The tool head of a sewer robot finds its depth by touching the pipe's crown. Design what touches it: two contact points, one on each side of the cable being laid. They are pressed on with up to 754 N in all and scrape along wet concrete now and then.

Take x from the head's middle, and z up from the top of the crossbar that carries the part.
- Crossbar: 110 mm long, 10 mm high, with a flat front face and M4 threads at x ±46, z −5.
- Pipe: 750 mm bore. With the head in place the wall is at z 18 on the tools' axis, which is at x 14.
- The cable's trough stands between the contacts, from x −26 to 22, up to z 15.
- The tool drum turns ahead of the crossbar. Its rear plate passes 4.5 mm from the crossbar's front face and reaches up to z −3.

Quantity: three a year.

Concrete would soon wear aluminium away, and the depth of every hole would drift with it. The part is therefore cut by laser from 4 mm stainless 304, flat, with no bending. Only the two screw holes are countersunk afterwards, so that the heads lie flush: the drum passes 0.5 mm ahead of the sheet. At this number, sheet needs no tool.

A low web along the crossbar joins two horns. They rise outside x ±41, and their lips reach in to x ±30 at the top, which leaves the trough free. The highest points are near x ±41 at z 16.4. The horns touch at x ±42, where the curved wall has fallen 2.4 mm below its crown, so the wall stands at z 18.5 on the tools' axis instead of 18. The holes come out 0.5 mm shallower, which the drill's 3 mm of reserve covers. The horns' corners are rounded by 6 and 8 mm, so they do not dig in when the head turns round the pipe's axis. Along the pipe the sheet's edge is square and would catch on a joint, so the lift must draw the head in before the robot drives.

Each horn is 14 mm wide and carries 377 N, about 7 MPa in compression. Its M4 screw sits almost under the contact and sees about 43 MPa in shear.

The contact lies 6 mm inside the horn's middle, which adds 17 MPa of bending. Scraping along the pipe bends the horn across its 4 mm: at a friction of 0.5, 190 N act 16.4 mm above the crossbar and give about 83 MPa. That makes about 110 MPa in all, and stainless 304 yields at about 205 MPa.

The model, in build123d:

```python
"""Guide fork. Two horns that bear on the pipe's wall; the cable trough lies between them.

z is measured from the axis that the head rolls about: the crossbar's top is at z 300, and its front face at y 37.5.
"""

import math
from collections import namedtuple
from build123d import *

RIGHT = (1, 0, 0)
AHEAD = (0, 1, 0)
UP = (0, 0, 1)
LOW, HIGH = (Align.CENTER, Align.CENTER, Align.MIN), (Align.CENTER, Align.CENTER, Align.MAX)
CUT = Mode.SUBTRACT


def at(point, way=UP, toward=None):
    """A place whose z points along way and whose x points along toward."""
    toward = toward or (AHEAD if abs(Vector(way).normalized().X) > 0.1 else RIGHT)
    return Location(Plane(origin=point, x_dir=toward, z_dir=way))


def row(way, *points):
    return [at(point, way) for point in points]


def within(frame, places):
    return [frame * place for place in places]


Screws = namedtuple("Screws", "head m length grip places sink", defaults=[0])
CLEARANCE = {2: 2.4, 2.5: 2.9, 3: 3.4, 4: 4.5, 5: 5.5, 6: 6.6, 8: 9}
CAP_HEAD = {2: 3.8, 2.5: 4.5, 3: 5.5, 4: 7, 5: 8.5, 6: 10, 8: 13}  # ISO 4762
SUNK_HEAD = 2.24  # times the thread, ISO 10642
BACK_Z = (116, 290)
PIVOT_Z = 210
WALL_R = 108
GUIDE_HALF, GUIDE_Y, GUIDE_T, FORK_T = 55, (14, 37.5), 10, 4
GUIDE_TOP = BACK_Z[1] + GUIDE_T
FORK_SCREWS = Screws("sunk", 4, 12, FORK_T, row(AHEAD, *[(x, GUIDE_Y[1] + FORK_T, BACK_Z[1] + GUIDE_T / 2) for x in (-46, 46)]))


def across_y(y):
    """Sketch coordinates are x and z; the normal points to the rear."""
    return Plane.XZ.offset(-y)


def outline(plane, *corners, finish=fillet):
    """A polygon; a third number rounds that corner."""
    points = [corner[:2] for corner in corners]
    clockwise = sum(a[0] * b[1] - b[0] * a[1] for a, b in zip(points, points[1:] + points[:1])) < 0
    with BuildSketch(plane) as sketch:
        Polygon(*(points[::-1] if clockwise else points), align=None)
        for corner in corners:
            if len(corner) == 3 and corner[2]:
                finish(sketch.vertices().sort_by_distance((*corner[:2], 0))[0], corner[2])
    return sketch.sketch


def drilled(places, d, depth):
    with Locations(*places):
        Cylinder(d / 2, depth, align=HIGH, mode=CUT)


def clear_for(screws, frame=Location(), d=None):
    places, d = within(frame, screws.places), d or CLEARANCE[screws.m]
    drilled(places, d, screws.grip)
    with Locations(*places):
        if screws.head == "sunk":
            Cone(d / 2, SUNK_HEAD * screws.m / 2, (SUNK_HEAD * screws.m - d) / 2, align=HIGH, mode=CUT)
        elif screws.sink:
            Cylinder(math.ceil(CAP_HEAD[screws.m] + 0.5) / 2, screws.sink, align=LOW, mode=CUT)


top, low = PIVOT_Z + WALL_R - 2, BACK_Z[1]
half = [(GUIDE_HALF, low, 1), (GUIDE_HALF, top - 6, 6), (GUIDE_HALF - 12, top + 0.5, 8), (30, top, 0.8), (30, top - 2.5), (41, top - 7, 3), (41, GUIDE_TOP, 3)]
with BuildPart() as fork:
    extrude(outline(across_y(GUIDE_Y[1]), *half, *[(-x, *rest) for x, *rest in half[::-1]]), amount=-FORK_T)
    clear_for(FORK_SCREWS)

result = fork.part
```
